This part hangs from a machine's arm and holds two sample clips down in a plating beaker. Datum: the clips' tips, and the axis of the holder's vertical bore.
- Holder on the arm: 5.1 mm bore, 12 mm long, with a 0.5 mm lead-in at its lower end. An M4 screw with a 90 degree cone point enters from the front, at the bore's middle
- The tips must be adjustable from 56 to 164 mm below that screw, in steps of 10 mm or less, without slipping at a knock
- The clips hang on a plate 14 mm high and 3 mm thick, leaning 16 degrees from upright, its middle about 28 mm above the tips. The face that takes this part is in line with the tips, and leans from them toward the bore's axis
- The tips are 5.5 mm to one side of the bore's axis; between the clips there are 16 mm
- Load 65 N down at the tips, no lasting bend
- Carries the plating current; dips in the bath
- 60 a year

A single bent rod is the least metal to put in a bath, and it carries current and load together. I use 5 mm 304, which slides in the 5.1 mm bore.

The rod is straight over all of the screw's seats and over the whole bore. At the shortest setting the bore ends 56 - 6 = 50 mm above the tips, and the bend begins at 48.9 mm. With a crank of only 28 degrees it would begin at 51.7 mm. Where the bore's lead-in ends, at 50.5 mm, the rod's side would then be 0.13 mm out, against 0.1 mm of play, so the rod would jam just short of its last seat. So near the foot it cranks out by 35 degrees and turns back, so that its last straight piece leans 16 degrees and lies flat on the clip plate, between the clips. There it can be welded along both sides. The knee's bend begins 2.3 mm below the plate's top edge and would run 0.5 mm into it, which would keep the rod from lying flat. So I ask the plate's designer for a bevel on that edge, 3 mm long and 0.8 mm deep where the rod crosses it, cut before welding. The bends have an 8 mm radius. At the knee the load acts about 12.1 mm off the rod's centre: 65 × 12.1 / 12.3 = 64 MPa, well below yield.

A clamped smooth rod would slip in time. So 19 seats, 2.6 mm across and 6 mm apart, are spotted along the front for the screw's cone point. They hold the depth by shape, and cover the 108 mm asked for. The ends are chamfered by 0.5 mm.

The part in build123d (millimetres):

```python
"""Hanger."""

import math
from build123d import *

LEAD = 0.5  # chamfer of the rod's ends
ARM_Z = 250
HANGER_Y = -8.5
HANGER_D = 5
HANGER_TOP = 283
HANGER_CRANK, HANGER_BEND_R = 35, 8  # so steep that the bend stays below the holder's bore at the shortest setting
DEPTH_RANGE, SEAT_PITCH, HANGER_SEAT_D = (-30, 78), 6, 2.6  # a 90 degree seat for the screw's point at each depth
CLIP_Y = -3
CLIP_TIP_Z = 116
CLIP_ANGLE = 16
HANGER_SEATS = [ARM_Z - CLIP_TIP_Z - lift for lift in range(DEPTH_RANGE[0], DEPTH_RANGE[1] + 1, SEAT_PITCH)]
HANGER_KNEE_AT, HANGER_END_AT = 38, 23
DOWN = (Align.CENTER, Align.CENTER, Align.MAX)


def at(point, way=(0, 0, 1), x=None):
    """A place whose z axis points that way."""
    return Location(Plane(origin=point, x_dir=x, z_dir=way))


def dimple(d):
    """A 90 degree cone sunk at each open location."""
    Cone(0, d / 2, d / 2, align=DOWN, mode=Mode.SUBTRACT)


def on_jaw(along, out=0.0):
    """(y, z) from a clip's tip: so far up its fixed jaw, and so far outside the jaw's inner face."""
    a = math.radians(CLIP_ANGLE)
    return -along * math.sin(a) - out * math.cos(a), along * math.cos(a) - out * math.sin(a)


def hanger_path():
    """Corners of the hanger's centre line as (y, z), from its axis at the height of the clips' tips. Its foot lies on the clip bar."""
    knee, end = [(y + CLIP_Y - HANGER_Y, z) for y, z in (on_jaw(along, HANGER_D / 2) for along in (HANGER_KNEE_AT, HANGER_END_AT))]
    elbow = (0, knee[1] - knee[0] / math.tan(math.radians(HANGER_CRANK)))
    return [(0, HANGER_TOP - CLIP_TIP_Z), elbow, knee, end]


with BuildPart() as hanger:
    with BuildLine(Plane.YZ):
        FilletPolyline(*hanger_path(), radius=HANGER_BEND_R)
    with BuildSketch(Plane.XY.offset(HANGER_TOP - CLIP_TIP_Z)):
        Circle(HANGER_D / 2)
    sweep()
    chamfer(hanger.faces().filter_by(GeomType.PLANE).edges(), LEAD)
    with Locations(*[at((-HANGER_D / 2, 0, z), (-1, 0, 0)) for z in HANGER_SEATS]):
        dimple(HANGER_SEAT_D)

result = hanger.part
```
